Runs along a beam and carries a blade that marks damp sand. Datum: beam centre, mid-length; y along the beam, z up, sand at z −75.

- Beam: 50 mm square.
- Sixteen 608 bearings (8 x 22 x 7) on eight axles, 36 mm from centre on each face, y ±105; bearings ±17.5 along each axle. Above and below: M8 x 70 bolts. At the sides: pins 7.97 x 50, waisted at the middle.
- Belt: back at x −6.7, z 63; clamps 34 x 20 at y ±61, two M3 screws each, 12 apart.
- Servo: 40.4 x 20 body, ears on x 76, shaft along x at z −35, holes 49.5 x 10 about z −25. Its 8 x 2.7 x 14 plug must reach the top, where it meets the extension lead's socket, 10.4 x 4 x 18.
- Cable chain end: two 2.9 screws at x −22.5, y 54 and 68, z 60. Chain droops over the −x top edge.
- Blade: 10 N along y at x 93, z −85. Belt 46 N peak.
- Blown sand. One a year.

The blade pulls far from the belt: 99 mm aside and 148 mm below. Over 210 mm between bearing sets, 10 N becomes only 4.7 N and 7 N on the bearings. So stiffness and play matter more than strength, and one closed PETG print does the job.

It is a 90 mm square tube, 190 mm long, with rounded lugs at both ends for the axles. Between them the walls are thinned to 6 mm. The top bolts and leading pins have fixed holes. Those opposite lie in slots with 1.2 mm of travel, where set screws bring the bearings up to the beam.

It prints on its plain side with the servo bracket on top, so the bracket is an open A-frame with steep sides and a post on each side of the servo. A rib with two towers takes the belt clamps. The servo's lead runs in ducts through floor and wall, with a hatch to turn its plug. A 10 mm bevel along the top edge passes under the drooping chain.

CAD program (FreeCAD, mm):

```python
"""Carriage."""

import math
import FreeCAD as App
import Part
from FreeCAD import Vector

X, Y, Z = Vector(1, 0, 0), Vector(0, 1, 0), Vector(0, 0, 1)
SIDES = (-1, 1)
PILOT = {2.2: 1.7, 2.9: 2.3}
PILOT_DEPTH = {2.2: 6, 2.9: 8.5}
INSERT_D = 4
INSERT_HOLE = 5.5
ROD_EDGE = 0.8
LEAD_IN = 0.5
BEARING_D = 22
BEARING_W = 7
PITCH = 2
BELT_BACK = 0.376
SMALL_TEETH = 20
PULLEY_HUB_L, PULLEY_FLANGE, PULLEY_FACE = 7, 1, 7
PULLEY_MID = PULLEY_HUB_L + PULLEY_FLANGE + PULLEY_FACE / 2
BEAM_W = 50
BEAM_Z = 75
SPACER_D = 12
RING_L = 2
MOTOR_Y = 5.5  # here it only helps to set the belt's height
SHELF_Z = 157
PULLEY_LIFT = MOTOR_Y + RING_L
BELT_Z = SHELF_Z - PULLEY_LIFT - PULLEY_MID
BELT_X = SMALL_TEETH * PITCH / (2 * math.pi)
CARRIAGE_W, CARRIAGE_L, CARRIAGE_BORE = 90, 190, 54
GUIDE_Y, GUIDE_SPREAD, GUIDE_OUT = 105, 17.5, (BEAM_W + BEARING_D) / 2
BOLT_LUG_W = 60
PIN_LUG_W = 53
GUIDE_PIN_L, GUIDE_PLAY, GUIDE_BOLT_HOLE, GUIDE_PIN_HOLE = 50, 0.5, 8.4, 7.9
GUIDE_TRAVEL, PUNCH_HOLE, GUIDE_PIN_DEPTH = 1.2, 4, (PIN_LUG_W + GUIDE_PIN_L) / 2 - ROD_EDGE
CARRIAGE_ROOM, CARRIAGE_ROOM_L = 78, 150
RIB_X, RIB_TOP, RIB_FOOT_X, RIB_FOOT_H = -15, 64, 12, 7
TOWER_Y, TOWER_L, TOWER_TOP, TOWER_CORNER = 61, 34, 73, 4
CLAMP_Z = BELT_Z - BEAM_Z
CLAMP_SCREWS = 12
BRACKET_X, BRACKET_ROOT, BRACKET_TIP, BRACKET_TOP, BRACKET_FOOT = 76, 100, 26, 10, -55
BRACKET_EYE = (19, 36)  # steep enough to print
WINDOW_SILL, POST_X, POST_W = -33, 63, 8
PIVOT_Z = -35
DUCT_AT, DUCT, DUCT_MOUTH = (-35.5, 86), (10, 4.6), (13, 6)  # passes a JR servo plug and seats its socket
CHAIN_BEVEL, CHAIN_BEVEL_L, JR_SOCKET_SUNK = 10, 125, 4
FLOOR_DUCT_Z = -CARRIAGE_ROOM / 2
NOTCH_W, NOTCH_END_X, NOTCH_WALL = 5, 43.5, 2  # for the servo's grommet and lead
JR_PLUG = (8, 2.7, 14)
JR_SOCKET = (10.4, 4, 18)
SERVO_L = 40.4
SERVO_W = 20
SERVO_NOSE = 10.1
SERVO_HOLES = (49.5, 10)
SERVO_MID = SERVO_NOSE - SERVO_L / 2
SERVO_PLAY = 0.8
LINK_H = 15
LINK_ROOM_W = 20
CHAIN_END_L, CHAIN_END_HOLES = 33, (14, 28)
CHAIN_START = (-30, 40, 60)  # on the carriage


def facing(point, z_dir, x_dir):
    """The place of a piece whose z axis points along z_dir."""
    return App.Placement(Vector(point), App.Rotation(x_dir, z_dir.cross(x_dir), z_dir, "ZXY"))


def shifted(place, x, y, z=0):
    return place * App.Placement(Vector(x, y, z), App.Rotation())


def up(place, height):
    return shifted(place, 0, 0, height)


def corners(width, height):
    return [(i * width / 2, j * height / 2) for i in SIDES for j in SIDES]


def hole(seat, d, depth):
    """A cylinder that hangs from its seat."""
    return Part.makeCylinder(d / 2, depth, Vector(0, 0, -depth)).transformed(seat.toMatrix())


def cone(seat, bottom_r, top_r, depth):
    """A cone that hangs from its seat."""
    return Part.makeCone(bottom_r, top_r, depth, Vector(0, 0, -depth)).transformed(seat.toMatrix())


def slot(seat, centres, width, height):
    """A round-ended bar, long in x, extruded by height from its seat."""
    c, r = centres / 2, width / 2
    outline = Part.Wire([
        Part.LineSegment(Vector(-c, -r, 0), Vector(c, -r, 0)).toShape(),
        Part.Arc(Vector(c, -r, 0), Vector(c + r, 0, 0), Vector(c, r, 0)).toShape(),
        Part.LineSegment(Vector(c, r, 0), Vector(-c, r, 0)).toShape(),
        Part.Arc(Vector(-c, r, 0), Vector(-c - r, 0, 0), Vector(-c, -r, 0)).toShape(),
    ])
    return Part.Face(outline).extrude(Vector(0, 0, height)).transformed(seat.toMatrix())


def prism(points, direction):
    points = [Vector(*p) for p in points]
    return Part.Face(Part.makePolygon(points + points[:1])).extrude(direction)


def prism_y(points, y_min, y_max):
    """A prism along y from points in x and z."""
    return prism([(x, y_min, z) for x, z in points], Y * (y_max - y_min))


SERVO_SEAT = facing((BRACKET_X, 0, PIVOT_Z), X, -Z)  # on the carriage
BOTTOM_AXES, TOP_AXES = ([facing((0, i * GUIDE_Y, j * GUIDE_OUT), X, Y) for i in SIDES] for j in SIDES)  # on the carriage
TRAILING_AXES, LEADING_AXES = ([facing((j * GUIDE_OUT, i * GUIDE_Y, 0), Z, Y) for i in SIDES] for j in SIDES)
BOLT_AXES, PIN_AXES = BOTTOM_AXES + TOP_AXES, TRAILING_AXES + LEADING_AXES
ADJUSTERS = [facing(way * (CARRIAGE_W / 2) + Y * (i * GUIDE_Y), way, Y) for way in (-Z, -X) for i in SIDES]
CLAMP_SEATS = [facing((-BELT_X - BELT_BACK, i * TOWER_Y, CLAMP_Z), X, Y) for i in SIDES]
MOVING_END_SCREWS = [facing((CHAIN_START[0] + LINK_H / 2, CHAIN_START[1] + y, CHAIN_START[2]), -X, Y) for y in CHAIN_END_HOLES]
SERVO_SCREWS = [shifted(SERVO_SEAT, SERVO_MID + x, y) for x, y in corners(*SERVO_HOLES)]

half, face = CARRIAGE_W / 2, -BELT_X - BELT_BACK
lug_d = 2 * (half - GUIDE_OUT)
carriage = Part.makeBox(CARRIAGE_W, CARRIAGE_L, CARRIAGE_W, Vector(-half, -CARRIAGE_L / 2, -half))
carriage = carriage.cut(Part.makeBox(CARRIAGE_BORE, CARRIAGE_L, CARRIAGE_BORE, Vector(-CARRIAGE_BORE / 2, -CARRIAGE_L / 2, -CARRIAGE_BORE / 2)))
# each wall runs on into a round-nosed lug at both ends
lugs = [slot(facing((-BOLT_LUG_W / 2, 0, j * GUIDE_OUT), X, Y), 2 * GUIDE_Y, lug_d, BOLT_LUG_W) for j in SIDES]
lugs += [slot(facing((j * GUIDE_OUT, 0, -PIN_LUG_W / 2), Z, Y), 2 * GUIDE_Y, lug_d, PIN_LUG_W) for j in SIDES]
carriage = carriage.multiFuse(lugs).removeSplitter()
# the walls are thinned from inside between the two ends
room_r = CARRIAGE_ROOM / 2 / math.cos(math.pi / 8)
room_angles = [(i + 0.5) * math.pi / 4 for i in range(8)]
carriage = carriage.cut(prism_y([(room_r * math.cos(a), room_r * math.sin(a)) for a in room_angles], -CARRIAGE_ROOM_L / 2, CARRIAGE_ROOM_L / 2))
# pockets for sixteen 608 bearings, with lands for their inner rings
gap, land, rim = (BEARING_W + GUIDE_PLAY) / 2, SPACER_D / 2 - LEAD_IN, BEARING_D / 2 + 1
profile = [(0, -gap), (land, -gap), (land + LEAD_IN, -gap - LEAD_IN), (rim, -gap - LEAD_IN), (rim, gap + LEAD_IN), (land + LEAD_IN, gap + LEAD_IN), (land, gap), (0, gap)]
pocket = Part.Face(Part.makePolygon([Vector(x, 0, z) for x, z in profile + profile[:1]])).revolve(Vector(0, 0, 0), Z, 360)
carriage = carriage.cut([pocket.transformed(up(axis, i * GUIDE_SPREAD).toMatrix()) for axis in BOLT_AXES + PIN_AXES for i in SIDES])
# the top bolts and the leading pins are fixed; each pin stands on a shoulder over a punch hole
for axes, width, d, depth in ((TOP_AXES, BOLT_LUG_W, GUIDE_BOLT_HOLE, BOLT_LUG_W), (LEADING_AXES, PIN_LUG_W, GUIDE_PIN_HOLE, GUIDE_PIN_DEPTH)):
    carriage = carriage.cut([hole(up(axis, width / 2), d, depth) for axis in axes])
    carriage = carriage.cut([cone(up(axis, width / 2), d / 2, d / 2 + LEAD_IN, LEAD_IN) for axis in axes])
carriage = carriage.cut([cone(up(axis, PIN_LUG_W / 2 - GUIDE_PIN_DEPTH), PUNCH_HOLE / 2, GUIDE_PIN_HOLE / 2, (GUIDE_PIN_HOLE - PUNCH_HOLE) / 2) for axis in LEADING_AXES])
carriage = carriage.cut([hole(up(axis, PIN_LUG_W / 2), PUNCH_HOLE, PIN_LUG_W) for axis in PIN_AXES])
# those opposite lie in slots, where set screws bring their bearings up to the beam
quarter_turn = App.Placement(Vector(0, 0, 0), App.Rotation(Z, 90))
for axes, width, depth in ((BOTTOM_AXES, BOLT_LUG_W, BOLT_LUG_W), (TRAILING_AXES, PIN_LUG_W, (PIN_LUG_W + GUIDE_PIN_L) / 2)):
    carriage = carriage.cut([slot(up(axis, width / 2) * quarter_turn, GUIDE_TRAVEL, GUIDE_BOLT_HOLE, -depth) for axis in axes])
carriage = carriage.cut([hole(seat, INSERT_D, INSERT_HOLE) for seat in ADJUSTERS])
# rib with two towers for the belt's ends
rib_end = TOWER_Y + TOWER_L / 2
rib = prism_y([(RIB_X, half), (RIB_FOOT_X, half), (face, half + RIB_FOOT_H), (face, RIB_TOP), (RIB_X, RIB_TOP)], -rib_end, rib_end)
towers = []
for i in SIDES:
    tower = Part.makeBox(face - RIB_X, TOWER_L, TOWER_TOP - RIB_TOP, Vector(RIB_X, i * TOWER_Y - TOWER_L / 2, RIB_TOP))
    top_edges = [e for e in tower.Edges if e.BoundBox.ZMin > TOWER_TOP - 0.1 and e.BoundBox.YLength < 0.1]
    towers.append(tower.makeFillet(TOWER_CORNER, top_edges))
carriage = carriage.multiFuse([rib] + towers).removeSplitter()
carriage = carriage.cut([hole(shifted(seat, 0, i * CLAMP_SCREWS / 2), INSERT_D, INSERT_HOLE) for seat in CLAMP_SEATS for i in SIDES])
# pad for the chain's moving end
pad_x, pad_y = CHAIN_START[0] + LINK_H / 2, CHAIN_START[1] + LINK_H / 2
pad = Part.makeBox(RIB_X - pad_x, CHAIN_END_L - LINK_H / 2, CHAIN_START[2] + LINK_ROOM_W / 2 - half, Vector(pad_x, pad_y, half))
carriage = carriage.fuse(pad).removeSplitter()
carriage = carriage.cut([hole(seat, PILOT[2.9], PILOT_DEPTH[2.9]) for seat in MOVING_END_SCREWS])
carriage = carriage.cut(slot(facing((*DUCT_AT, -half), Z, X), DUCT[0] - DUCT[1], DUCT[1], CARRIAGE_W))
carriage = carriage.cut(slot(facing((*DUCT_AT, half), Z, X), DUCT_MOUTH[0] - DUCT_MOUTH[1], DUCT_MOUTH[1], -JR_SOCKET[2] - JR_SOCKET_SUNK))
# a bevel passes under the drooping links at the chain's fixed end
carriage = carriage.cut(prism_y([(-half, half), (-half, half - CHAIN_BEVEL), (CHAIN_BEVEL - half, half)], CARRIAGE_L / 2 - CHAIN_BEVEL_L, CARRIAGE_L / 2))
# servo bracket: an A-frame above the servo, a foot below it and a post on each side
servo_top = PIVOT_Z - SERVO_MID + (SERVO_L + SERVO_PLAY) / 2
bracket = prism([(half, -BRACKET_ROOT / 2, BRACKET_FOOT), (BRACKET_X, -BRACKET_TIP / 2, BRACKET_FOOT), (BRACKET_X, BRACKET_TIP / 2, BRACKET_FOOT), (half, BRACKET_ROOT / 2, BRACKET_FOOT)], Z * (BRACKET_TOP - BRACKET_FOOT))
eye = BRACKET_EYE[1] / 2
eye_points = [(half, -eye), (half + 2, -eye), (half + BRACKET_EYE[0], 0), (half + 2, eye), (half, eye)]
bracket = bracket.cut(prism([(x, y, servo_top) for x, y in eye_points], Z * (BRACKET_TOP - servo_top)))
bracket = bracket.cut(Part.makeBox(BRACKET_X - half, BRACKET_ROOT, servo_top - WINDOW_SILL, Vector(half, -BRACKET_ROOT / 2, WINDOW_SILL)))
posts = [Part.makeBox(POST_W, POST_W, servo_top - WINDOW_SILL, Vector(POST_X - POST_W / 2, i * (SERVO_W + SERVO_PLAY + POST_W) / 2 - POST_W / 2, WINDOW_SILL)) for i in SIDES]
bracket = bracket.multiFuse(posts).removeSplitter()
bracket = bracket.cut(Part.makeBox(BRACKET_X - half, SERVO_W + SERVO_PLAY, SERVO_L + SERVO_PLAY, Vector(half, -(SERVO_W + SERVO_PLAY) / 2, servo_top - SERVO_L - SERVO_PLAY)))
bracket = bracket.cut(prism_y([(half, -half), (half, BRACKET_FOOT), (half + BRACKET_EYE[0], BRACKET_FOOT)], -BRACKET_ROOT / 2, BRACKET_ROOT / 2))
bracket = bracket.cut([hole(seat, PILOT[2.9], PILOT_DEPTH[2.9]) for seat in SERVO_SCREWS])
carriage = carriage.fuse(bracket).removeSplitter()
# the servo slides in with its lead in a notch that is open to the mounting face; a keel shuts it below
heel = NOTCH_END_X - NOTCH_WALL
keel = prism_y([(heel + BRACKET_FOOT + half, -half), (heel, BRACKET_FOOT), (half + BRACKET_EYE[0], BRACKET_FOOT), (half, -half)], -NOTCH_W / 2 - NOTCH_WALL, NOTCH_W / 2 + NOTCH_WALL)
carriage = carriage.fuse(keel).removeSplitter()
carriage = carriage.cut(Part.makeBox(BRACKET_X - NOTCH_END_X, NOTCH_W, FLOOR_DUCT_Z - BRACKET_FOOT - NOTCH_WALL, Vector(NOTCH_END_X, -NOTCH_W / 2, BRACKET_FOOT + NOTCH_WALL)))
# a duct in the floor leads on to the upright one; the plug is turned round the corner through a hatch
corner = Vector(*DUCT_AT, FLOOR_DUCT_Z)
run = Vector(half, 0, FLOOR_DUCT_Z) - corner
run_dir = Vector(run).normalize()
carriage = carriage.cut(slot(facing(corner, run_dir, run_dir.cross(Z)), DUCT[0] - DUCT[1], DUCT[1], run.Length + DUCT_MOUTH[1]))
hatch = Part.makeBox(JR_PLUG[2] + DUCT[1], DUCT_MOUTH[0], half, Vector(0, -DUCT_MOUTH[0] / 2, 0))
hatch = hatch.makeFillet(2, [e for e in hatch.Edges if e.BoundBox.ZLength > 1])
carriage = carriage.cut(hatch.transformed(facing(corner + Z * DUCT[1], -Z, run_dir).toMatrix()))

result = carriage.removeSplitter()
Part.show(result)
```
